Between pinion and ring of an internal gear pump, a two-part filler keeps 280 bar from leaking back. Design the inner part, which seals on the pinion and carries the outer one. Datum: pinion axis, angles counterclockwise.

Hardened pinion tips run at R23.1. The ring's axis is at (−6.36, −6.36), and its tips run at R26.4. Side plates are 22.06 mm apart until oil pressure pushes them onto the gears, which are 22 mm wide. A 10 mm stop pin at R28.9, 245°, takes the thrust; pressure comes from the 157° end. A 3 mm keeper pin stands at (−29.15, −4.37).

About the ring's axis, the outer part is a shell from R23.37 to R26.37. It pushes with 1.8 kN on a flat face parallel to the 205° radius and 9.5 mm beyond it. On that radius a 3 mm seal roll, with a leaf spring 2.8 mm wide behind it, must press the shell outward; the spring needs 1.3 mm. 400 a year.

The part rubs on hardened tips, so it should be the one that wears: brass, milled from bar, with ground ends. It is 21.96 mm long, 0.1 mm less than the space between the plates. Under pressure 0.04 mm of that is left, so the plates still close on the gears and not on the brass.

Its inner face is R23.13, which leaves 0.03 mm to the pinion. Its outer face is R23.27 about the ring's axis, so the shell can move on it by 0.1 mm.

Thrust decides the pin end. At most 12.2 × 22 mm of section sees 28 N/mm², about 7.5 kN. A hollow of the pin's own 5 mm radius meets it over 8 × 22 mm, at some 43 N/mm². Before the pin, a heel rises to R26.2, clear of the ring's tips, and takes the shell's push. A relief at its foot lets the shell's end meet a flat face.

The roll's groove is 3.2 wide and 4.2 deep. With the 0.1 mm gap it leaves the spring its 1.3 mm, and 4.4 mm of brass remains below. A 3.2 mm round notch in the outer face fits loosely round the keeper.

The part in build123d (millimetres):

```python
"""Crescent carrier."""

from math import cos, radians, sin
from build123d import *

SLIP = 0.04  # the part is this much shorter than the gears are wide
MODULE = 3
PINION_TEETH = 13
RING_TEETH = 19
SHIFT = 0.2
FACE = 22
MESH = 45  # the teeth meet between outlet and inlet
OFFSET = MODULE * (RING_TEETH - PINION_TEETH) / 2
RING_AT = (-OFFSET * cos(radians(MESH)), -OFFSET * sin(radians(MESH)))
PINION_TIP = MODULE * (PINION_TEETH / 2 + 1 + SHIFT)
RING_TIP = 26.4
RING_D = 80
OIL_FILM = 0.06
STOP_PIN = (10, 50)
STOP_AT = (28.9, 245)
CRESCENT_ARC, SEGMENT_T, CRESCENT_GAP = (157, 239), 3, 0.1
HEEL_AT, HEEL_CLEAR, HEEL_RELIEF, HEEL_FLOOR = 9.5, 0.2, 5, 20.7  # the step of the carrier that takes the segment's thrust
KEEPER_ANGLE = 175
KEEPER_IN = 0.5
KEEPER_HOLE = 3.2
ROLL_ANGLE = 205
ROLL_GROOVE = 3.2
ROLL_DEEP = 4.2


def polar(radius, angle):
    return radius * cos(radians(angle)), radius * sin(radians(angle))


SPLIT_R = RING_TIP - OIL_FILM / 2 - SEGMENT_T
CRESCENT_L = FACE - SLIP
KEEPER_AT = tuple(a + b for a, b in zip(RING_AT, polar(SPLIT_R - KEEPER_IN, KEEPER_ANGLE)))


def crescent_outline(outer, inner=None):
    """A part of the crescent between two radii about the ring's centre; the pinion's tips and the stop pin bound it."""
    with BuildSketch() as outline:
        Polygon((0, 0), *[polar(RING_D, angle) for angle in (CRESCENT_ARC[0], sum(CRESCENT_ARC) / 2, CRESCENT_ARC[1])], align=None)
        with Locations(RING_AT):
            Circle(outer, mode=Mode.INTERSECT)
            if inner:
                Circle(inner, mode=Mode.SUBTRACT)
        Circle(PINION_TIP + OIL_FILM / 2, mode=Mode.SUBTRACT)
        with Locations(polar(*STOP_AT)):
            Circle(STOP_PIN[0] / 2, mode=Mode.SUBTRACT)
    return outline.sketch


ROLL_PLACE = Pos(*RING_AT) * Rot(0, 0, ROLL_ANGLE)
ROLL_FLOOR = SPLIT_R - CRESCENT_GAP - ROLL_DEEP


def cut_at_heel(outline, mode):
    """What lies before the heel's face, or with INTERSECT behind it."""
    with BuildSketch() as rest:
        add(outline)
        with Locations(ROLL_PLACE * Pos(0, HEEL_AT)):
            Rectangle(RING_D, RING_D, align=(Align.CENTER, Align.MIN), mode=mode)
    return rest.sketch


def carrier_outline():
    with BuildSketch() as outline:
        add(crescent_outline(SPLIT_R - CRESCENT_GAP))
        add(cut_at_heel(crescent_outline(RING_TIP - HEEL_CLEAR), Mode.INTERSECT))
    return outline.sketch


with BuildPart() as carrier:
    extrude(carrier_outline(), CRESCENT_L / 2, both=True)
    with Locations(KEEPER_AT):
        Hole(KEEPER_HOLE / 2)
    with Locations(ROLL_PLACE * Pos(HEEL_FLOOR, HEEL_AT)):  # relief, so that the segment's end meets a flat face
        Box(2 * ROLL_DEEP, HEEL_RELIEF, FACE, align=(Align.MIN, Align.MAX, Align.CENTER), mode=Mode.SUBTRACT)
    with Locations(ROLL_PLACE * Pos(ROLL_FLOOR, 0)):  # groove for the seal roll and its spring
        Box(2 * ROLL_DEEP, ROLL_GROOVE, FACE, align=(Align.MIN, Align.CENTER, Align.CENTER), mode=Mode.SUBTRACT)

result = carrier.part
```
